At the end of a robot's battery lead hangs a three-way socket whose soldered joints would otherwise be bare and would take every tug on the wires. With the datum in the middle of the socket's back face, the socket is 4.5 mm thick in x and 7.9 mm long in y; three 0.5 mm pins at 2 mm pitch come out of that face, turn toward -x at 0.9 mm behind it and end 1 mm from the middle, where wires of 1.5 mm diameter carry on the same way. The cover must keep the joints apart at 7.4 V and 2 A and relieve them when the plug is pulled by its leads; five a year, used indoors.

A printed PETG shell, filled with epoxy, does both jobs: the resin parts the joints and grips the wires' insulation, and the shell is its mould.

The chamber is 6 mm long and 1.8 mm deep. Three 1.5 mm wires at 2 mm pitch take 5.5 mm, so resin can flow all round them. The chamber is open toward -x, where the wires leave, and reaches 3.25 mm from the middle. That leaves 2.25 mm of insulation in the resin beyond the pins' ends.

The socket's back rests on a ledge about 1 mm wide at each end of the chamber. Two skirts, 1.2 mm high and 8 mm apart, hold the 7.9 mm housing in line while the resin sets. The floor and the wall opposite the wires are 1 mm thick. The shell prints on its back without support.

CAD program (CadQuery, mm):

```python
"""Socket cap. Covers the solder joints behind the battery's socket. It is filled with epoxy, which parts them and grips the wires' insulation."""

import cadquery as cq

PH_PITCH, PH_END, PH_THICK = 2, 1.95, 4.5
CAP_WALL, CAP_DEEP, CAP_SKIRT = 1, 1.8, 1.2  # the cap over the socket's solder joints
PLUG_PLAY = 0.1


def jst_length(ways):
    return (ways - 1) * PH_PITCH + 2 * PH_END


length, side = jst_length(3) + PLUG_PLAY, PH_THICK / 2
back = side - CAP_WALL - PH_THICK
cap = (
    cq.Workplane("XY", origin=(back, 0, -CAP_DEEP - CAP_WALL))
    .box(PH_THICK + CAP_WALL, length + 2 * CAP_WALL, CAP_SKIRT + CAP_DEEP + CAP_WALL, centered=(False, True, False))
)
skirt = cq.Workplane("XY").box(2 * PH_THICK, length, CAP_SKIRT, centered=(True, True, False))
pocket = (
    cq.Workplane("XY", origin=(back, 0, -CAP_DEEP))
    .box(PH_THICK, length - 2 * CAP_WALL, CAP_DEEP, centered=(False, True, False))
)

result = cap.cut(skirt).cut(pocket)
```
